On slopes the last petrol in a mower's tank runs away from the pick-up tube, and the engine stalls. Two equal walls across the tank, one 40 mm behind its middle and one 40 mm ahead, are to slow it down.

- The tank is welded aluminium, 150 mm wide, 285 mm long and 312 mm high inside.
- Its lower left corner is bent to an 8 mm inside radius; the lower right one is square.
- The pick-up tube, 8 mm thick, ends at the middle of the floor. It passes the rear wall's plane 57 mm from the left side and 12 mm above the floor, running 24° to the right and 9° downward.
- Fuel must still creep back to the middle from both ends.
- The walls go in before the lid, which brings the tank's right side with it. Both walls must be the same piece.
- 80 a year.

The wall has to hold back a surge and still leak slowly. It is a flat plate of 2.5 mm aluminium 5052-H32, laser-cut and welded to the tank, which is of the same family of metal.

It is 150 mm wide, the full width of the tank, and 100 mm high. Above that there is fuel enough, and it may wash over freely.

Both lower corners are cut off by 10 mm. On the left this clears the 8 mm bend by almost 4 mm. These openings are also where fuel creeps past.

A notch 12 mm wide and 19 mm high straddles the pick-up tube, with 0.7 mm on the tube's left and 1.5 mm on its right. The front wall doesn't need the notch, but it keeps both pieces alike. Fuel creeps through the notch too, and more than past the corners: it leaves about 160 mm² open beside the tube and 217 mm² in the front wall, where both corners together leave 86 mm².

The model, in build123d:

```python
"""Surge baffle. The fuel creeps past its lower corners and through its notch, with which the rear one straddles the pick-up.

Seen from behind, x points to the right and y up. The origin is the mower's: inside, the tank's left side lies at x = 177.5
and its floor at y = 523.5. z = 0 is the middle of the plate's thickness.
"""

from build123d import *

TANK_X = (175, 330)
TANK_L = 290
TANK_Z = (521, 838)
TANK_T = 2.5
FUEL_PORT = (210, 545)
PICK_UP_Z = 529
SURGE_AT, SURGE_H = 40, 100  # from the tank's middle, where the pick-up ends, to each baffle; a baffle's height


def face_through(points, radii):
    face = Face(Wire.make_polygon(points))
    for point, radius in zip(points, radii):
        if radius:
            face = face.fillet_2d(radius, [face.vertices().sort_by_distance(point)[0]])
    return face


def outline(corners, plane=Plane.XY):
    """A sketch through corners (u, v) or (u, v, radius)."""
    face = face_through([plane.from_local_coords((c[0], c[1], 0)) for c in corners], [c[2] if len(c) > 2 else 0 for c in corners])
    return face if face.normal_at().dot(plane.z_dir) > 0 else -face


def prism(corners, low, high, plane=Plane.XY, mode=Mode.ADD):
    extrude(outline(corners, plane.offset(low)), high - low, dir=plane.z_dir, mode=mode)


FUEL_BOSS = (-16, -8, -2)  # the boss in the tank's rear end that holds the pick-up tube: its foot, floor of the tube's socket and floor of the thread


def pick_up_path():
    return [(FUEL_PORT[0], -FUEL_BOSS[1], FUEL_PORT[1]), (FUEL_PORT[0], 50, FUEL_PORT[1]), (sum(TANK_X) / 2, TANK_L / 2, PICK_UP_Z)]


(x0, x1), low, (_, a, b) = (TANK_X[0] + TANK_T, TANK_X[1] - TANK_T), TANK_Z[0] + TANK_T, pick_up_path()
x = round(a[0] + (b[0] - a[0]) * (b[1] - SURGE_AT - a[1]) / (b[1] - a[1]))
with BuildPart() as part:
    prism([(x0, low + 10), (x0 + 10, low), (x - 6, low), (x - 6, low + 19, 5), (x + 6, low + 19, 5), (x + 6, low), (x1 - 10, low), (x1, low + 10), (x1, low + SURGE_H), (x0, low + SURGE_H)], -TANK_T / 2, TANK_T / 2)

result = part.part
```
